- Supports the deck of a pallet robot at its rear corner, where the corner block of a pallet comes down. Take a quarter of the 1,000 kg payload: 2.5 kN.
- It stands across a leg made of 5 mm steel, whose upright wall and floor meet in an inner bend of 10 mm radius.
- Datum: the wall's inner face and the floor's upper face. The deck's underside is 136 mm up.
- The pallet's runner lies from 5 to 105 mm out from the wall.
- The deck is held by an M5 countersunk screw, 93 mm out.
- Cables cross the rib's plane, from 71 mm out at 25 high to 105 out at 95 high.
- Two per robot; 2,000 a year.

The load reaches 105 mm out, but cables occupy the lower outer part of that space. The rib is therefore a bracket: a foot 55 mm wide on the leg's floor, and an arm that reaches over the cables.

- The arm's underside slopes from 75 mm high at the foot to 115 at the tip, which stays above the cables.
- With the whole 2.5 kN at the tip, 50 mm beyond the foot, the root sees 125 N m. Its section of 10 × 61 mm gives 20 MPa.
- The 10 mm thickness is set by the M5 thread, tapped into the upper edge for the deck screw.
- An 11 mm corner radius clears the leg's bend, so the plate sits on both faces for welding.

It is laser cut from S355, and the thread is cut after welding, when the deck's hole pattern can be held.

CAD program (build123d, mm):

```python
"""Tail rib. It carries the deck under the pallet's corner block.

Y is measured from the robot's centre line and Z from the ground: the wall's inner face is at y = 295,
the leg floor's upper face at z = 30. The middle of the plate's thickness is at x = 0.
"""

from build123d import *

DECK_Z = 170
DECK_T = 4
TAIL_X = -650
HALF_W = 460
SLOT_OUT = 290
HOUSING_T = 3
FRAME_Z, FRAME_T, FRAME_R, RIB_T, CLEARANCE = DECK_Z - DECK_T, 5, 10, 10, 25
LEG_OUT = HALF_W - HOUSING_T
WALL_T = 10
BAY_Y = (SLOT_OUT + FRAME_T, LEG_OUT - WALL_T)
LEG_FLOOR = CLEARANCE + FRAME_T
TAIL_POST_X = (TAIL_X + HOUSING_T, -607)
PITCH = {3: 0.5, 4: 0.7, 5: 0.8, 6: 1, 8: 1.25, 10: 1.5}
DOWN = (0, 0, -1)
FORE = (1, 0, 0)
CUT = Mode.SUBTRACT
ON_BASE = (Align.CENTER, Align.CENTER, Align.MIN)


def about(middle, size):
    return middle - size / 2, middle + size / 2


RIB_DECK_SCREW = (TAIL_POST_X[1] + RIB_T / 2, 388)


def facing(point, way):
    return Location(Plane(point, z_dir=way))


def rods(d, points, way, length, mode=Mode.ADD):
    with Locations(*[facing(p, way) for p in points]):
        Cylinder(d / 2, length, align=ON_BASE, mode=mode)


def holes(d, points, way, depth):
    rods(d, points, way, depth, CUT)


def tapped(m, points, way, depth):
    """Blind tapped holes; the tap drill goes three pitches deeper."""
    core, deeper = m - PITCH[m], depth + 3 * PITCH[m]
    holes(m, points, way, depth)
    holes(core, points, way, deeper)
    with Locations(*[facing(Vector(p) + Vector(way) * deeper, way) for p in points]):
        Cone(core / 2, 0, 0.3 * core, align=ON_BASE, mode=CUT)


def along_x(sketch, x, mode=Mode.ADD):
    """Extrudes a sketch in (y, z) between two values of x."""
    extrude(Plane.YZ.offset(min(x)) * sketch, max(x) - min(x), dir=FORE, mode=mode)


def outline(*corners):
    """A polygon; a third number at a corner is its radius."""
    if sum(a[0] * b[1] - b[0] * a[1] for a, b in zip(corners, corners[1:] + corners[:1])) < 0:
        corners = corners[::-1]
    with BuildSketch() as s:
        Polygon(*[c[:2] for c in corners], align=None)
        for x, y, radius in [c for c in corners if len(c) > 2 and c[2] > 0]:
            fillet(s.vertices().sort_by_distance((x, y, 0))[0], radius)
    return s.sketch


tip = RIB_DECK_SCREW[1] + 12
with BuildPart() as p:
    along_x(outline((BAY_Y[0], LEG_FLOOR, FRAME_R + 1), (tip - 50, LEG_FLOOR), (tip - 50, 105, 10), (tip, 145, 4), (tip, FRAME_Z), (BAY_Y[0], FRAME_Z)), about(0, RIB_T))
    tapped(5, [(0, RIB_DECK_SCREW[1], FRAME_Z)], DOWN, 10)

result = p.part
```
